We need the piece that joins a bought scooter wheel to its drive shaft. Datum: the outer face of the shaft's 25 mm collar, outward positive.

The shaft is 20 h7 and ends at 28 mm, with an M8 thread in its end and a 30 mm washer under the screw. A 6 x 6 x 20 mm parallel key is centred at 14 mm and stands 2.5 mm out of the shaft.

The wheel's bearing face must lie at 23 mm. It has a 40 mm pilot bore and four holes for M8 screws on a 60 mm circle, put in from outside. Nobody can reach behind the wheel with a spanner.

The 300 mm tyre carries 160 N, and the drive peaks at 25 N m in either direction. The hub runs in water and grit and must come off for service. Two per robot, 400 a year.

Torque goes from key to hub to wheel screws. At 25 N m the key pushes with 2.5 kN on 14 x 2.5 mm of keyway side, about 71 MPa, which suits C45 steel. The hub is turned from bar, its 6 mm keyway broached right through, then zinc-plated against the wet. The zinc narrows bore and keyway by about 0.02 mm, so both are cut that much wider. When plated, the keyway measures 6 JS9 and the bore 20 H7, which leaves 0 to 0.042 mm of play on the shaft.

It is 29 mm long, 1 mm more than the shaft beyond the collar, so the end screw's washer clamps the hub and not the shaft. A 36 mm boss leaves 5.2 mm of steel over the keyway. The 78 mm flange is 8 mm thick and has four M8 threads of its own, since no nut can be held behind it. Its face lies at 23 mm.

In front of that, a 39.9 mm pilot, 6 mm long, centres the wheel, so the screws only clamp and drive. Chamfers at the bore help it onto the shaft.

The part in build123d (millimetres):

```python
"""Wheel hub. z points outward, and the outer face of the shaft's collar lies at z = 38."""

from math import cos, radians, sin
from build123d import *

WHEEL_SEAT = 61
WHEEL_PCD = 60
WHEEL_PILOT = 40
SHAFT_D = 20
KEY = 6
HUB_D, HUB_BOSS_D, HUB_FLANGE, HUB_START, HUB_END = 78, 36, 8, 38, 67


def ring(diameter, count, start=0, z=0):
    return [Location((diameter / 2 * cos(radians(start + 360 * k / count)), diameter / 2 * sin(radians(start + 360 * k / count)), z)) for k in range(count)]


def outline(corners):
    """A polygon; a corner's third number rounds it."""
    if sum(a[0] * b[1] - b[0] * a[1] for a, b in zip(corners, [*corners[1:], corners[0]])) < 0:
        corners = corners[::-1]
    with BuildSketch() as sketch:
        Polygon(*[p[:2] for p in corners], align=None)
        for x, y, radius in (p for p in corners if len(p) > 2):
            fillet(sketch.vertices().sort_by_distance((x, y, 0))[0], radius)
    return sketch.sketch


def oblong(x, y, radius=0):
    """The corners of a rectangle between two x and two y."""
    return [(a, b, radius) if radius else (a, b) for a, b in ((x[0], y[0]), (x[1], y[0]), (x[1], y[1]), (x[0], y[1]))]


def slab(plane, corners, thickness, mode=Mode.ADD):
    extrude(plane * outline(corners), amount=thickness, dir=plane.z_dir, mode=mode)


def turned(corners, plane=Plane.XY, mode=Mode.ADD):
    """Revolves corners (radius, height) about the plane's z."""
    revolve(Plane(plane.origin, plane.x_dir, -plane.y_dir) * outline(corners), Axis(plane.origin, plane.z_dir), mode=mode)


def pierce(spots, diameter, reach=14):
    with Locations(*spots):
        Cylinder(diameter / 2, 2 * reach, mode=Mode.SUBTRACT)


WHEEL_HOLES, HUB_BACK, KEYWAY = ring(WHEEL_PCD, 4), WHEEL_SEAT - HUB_FLANGE, 2.8
HUB_OUTSIDE = [(HUB_BOSS_D / 2 - 0.5, HUB_START), (HUB_BOSS_D / 2, HUB_START + 0.5), (HUB_BOSS_D / 2, HUB_BACK), (HUB_D / 2 - 0.5, HUB_BACK), (HUB_D / 2, HUB_BACK + 0.5), (HUB_D / 2, WHEEL_SEAT - 0.5),
               (HUB_D / 2 - 0.5, WHEEL_SEAT), (WHEEL_PILOT / 2 - 0.05, WHEEL_SEAT), (WHEEL_PILOT / 2 - 0.05, HUB_END - 1), (WHEEL_PILOT / 2 - 1, HUB_END)]
HUB_INSIDE = [(SHAFT_D / 2 + 0.7, HUB_START), (SHAFT_D / 2, HUB_START + 0.7), (SHAFT_D / 2, HUB_END - 0.5), (SHAFT_D / 2 + 0.5, HUB_END)]

with BuildPart() as hub:
    turned([*HUB_OUTSIDE, *HUB_INSIDE[::-1]])
    slab(Plane.XY.offset(HUB_START), oblong((0, SHAFT_D / 2 + KEYWAY), (-KEY / 2, KEY / 2)), HUB_END - HUB_START, Mode.SUBTRACT)
    pierce([Pos(0, 0, WHEEL_SEAT) * p for p in WHEEL_HOLES], 8)

result = hub.part
```
